This cover closes the back of a robot's wrist joint, over a driver board, against rain and fruit sap.

Datum: where the housing's rear face crosses the joint's axis; outward is positive. Angles count from the side where that face stands out farthest.
- Housing: 90 mm in diameter, its rear face slanted by 24°.
- Three M3 threads on a 78 circle, each in a flat-bottomed seat 7.5 wide, square to the axis. The seats' floors are at +6.0 (60° and 300°) and −20.1 (180°), 2.7 below the slanted face.
- A foam ring 2 wide and 2.4 thick lies on the edge and seals at 1.6.
- Board: 72 across, with 11.5 round notches about the three screws. Its parts reach +21.5. Nothing may touch it.
- Knocks from twigs.
- Six a year.

The foam must be squeezed by a set amount, but the screws alone would crush it. So three pegs, 7.2 in diameter, stand on the floors of the seats and stop the cap 1.6 off the slanted face. They also centre it, and the screws run through them, so the thin wall carries no clamping force.

A slanted edge, inner columns and six pieces a year suit printing in PA12 powder; the paint then seals the pores. The wall is 2.5. The end stands at +30, which leaves 6 mm over the board's tallest parts, and its edge is rounded to 9 so that twigs slide off.

Each screw sits in a column with a 6.2 bore for its head and a wall of 1.5. The column is 9.2 wide and passes the board's notch with about 1 mm all round. A bead, 3 wide and 0.6 high, runs round the rim. Within about 40° of 0° it meets the rounded edge, and stands up to 1.5 off it.

The screws' bores are open to the rain and lie inside the foam ring. Under dry heads water would creep down the 3.4 holes and past the pegs to the board, so each head is bedded on silicone when the cap is fitted. It is a neutral-cure one, which gives off no acid to attack the board's copper. Whenever the cap has been off, the old silicone is cleaned away and the heads are bedded afresh.

CAD program (FreeCAD, mm):

```python
"""Small cap. Three pegs centre it in its housing, set the gasket's squeeze and take the screws. It does not touch the board.
The brief's datum lies at z = -86 on the axis; its outward is -z, and its 0° is +x."""

import math
import FreeCAD as App
import Part
from FreeCAD import Vector

CAP_WALL = 2.5
CAP_LUG = dict(sunk=2.7, peg=7.2, tube=9.2, grip=8)  # three in each wrist housing; the cap's pegs stand in their seats
CAP_BEAD = (3, 0.6)  # round the edge of a wrist's cap: width and height

# z = 0 is the seam with the next link. +z points to that link, away from the cap, and +x to the side where the rear face stands out farthest.
SMALL = dict(d=90, rear=-86, cap=30, slant=24, cap_pcd=78, cap_screws=3, gasket=2.4)
Y = Vector(0, 1, 0)
Z = Vector(0, 0, 1)
CLEAR = {3: 3.4}


def polar(r, angle, z=0):
    return Vector(r * math.cos(math.radians(angle)), r * math.sin(math.radians(angle)), z)


def circle_of(pcd, count, z=0, start=0):
    return [polar(pcd / 2, start + 360 * k / count, z) for k in range(count)]


def rods(points, d, length):
    """Cylinders from the points down."""
    return [Part.makeCylinder(d / 2, length, p, -Z) for p in points]


def rounded_disc(d, z, radius):
    """A disc from z up to the seam, with its lower edge rounded."""
    disc = Part.makeCylinder(d / 2, -z, Vector(0, 0, z))
    rim = [e for e in disc.Edges if abs(e.CenterOfMass.z - z) < 0.001]
    return disc.makeFillet(radius, rim)


def cap_seats(j):
    """Where the cap's screws enter the housing: on spot faces sunk in its slanted rear face."""
    slope = math.tan(math.radians(j["slant"]))
    seats = circle_of(j["cap_pcd"], j["cap_screws"], j["rear"], 180 / j["cap_screws"])
    return [p + Z * (CAP_LUG["sunk"] - p.x * slope) for p in seats]


def lug(point, width, z, height):
    """Round a cap's screw, and widening toward the wall."""
    flank = math.radians(15)
    root = width / 2 / math.cos(flank) + width * math.tan(flank)
    u, v = -width / 2 * math.sin(flank), width / 2 * math.cos(flank)
    start, end = Vector(u, v, 0), Vector(u, -v, 0)
    arc = Part.Arc(start, Vector(-width / 2, 0, 0), end).toShape()
    sides = Part.makePolygon([end, Vector(width, -root, 0), Vector(width, root, 0), start])
    solid = Part.Face(Part.Wire([arc] + sides.Edges)).extrude(Z * height)
    angle = math.degrees(math.atan2(point.y, point.x))
    solid.Placement = App.Placement(Vector(point.x, point.y, z), App.Rotation(Z, angle))
    return solid


def beyond(j, offset):
    """All that lies farther out than offset from the housing's rear face."""
    size = 300
    box = Part.makeBox(size, size, size, Vector(-size / 2, -size / 2, -size - offset))
    box_frame = App.Placement(Vector(0, 0, j["rear"]), App.Rotation(Y, j["slant"]))
    return box.transformed(box_frame.toMatrix())


j = SMALL

end, edge, points, (width, height) = j["rear"] - j["cap"], 9, cap_seats(j), CAP_BEAD
cap_edge = j["gasket"] * 2 / 3  # The cap's edge stands off the housing by the squeezed gasket.

room = rounded_disc(j["d"] - 2 * CAP_WALL, end + CAP_WALL, edge - CAP_WALL)
for point in points:
    room = room.cut(lug(point, CAP_LUG["tube"], end, -end))

bead = Part.makeCylinder(j["d"] / 2 + height, -end, Vector(0, 0, end))
bead = bead.cut(beyond(j, cap_edge + width))

cap = rounded_disc(j["d"], end, edge)
cap = cap.fuse(bead).cut(room).common(beyond(j, cap_edge))

pegs = rods([p - Z * 0.5 for p in points], CAP_LUG["peg"], CAP_LUG["grip"])
pegs += [Part.makeCone(CAP_LUG["peg"] / 2 - 0.3, CAP_LUG["peg"] / 2, 0.5, p, -Z) for p in points]  # lead-in
cap = cap.multiFuse(pegs).removeSplitter()

for hole in rods(points, CLEAR[3], -end):
    cap = cap.cut(hole)
for hole in rods([p - Z * CAP_LUG["grip"] for p in points], 6.2, -end):  # open to the rain: each head is bedded on neutral-cure silicone
    cap = cap.cut(hole)

result = cap.removeSplitter()
Part.show(result)
```
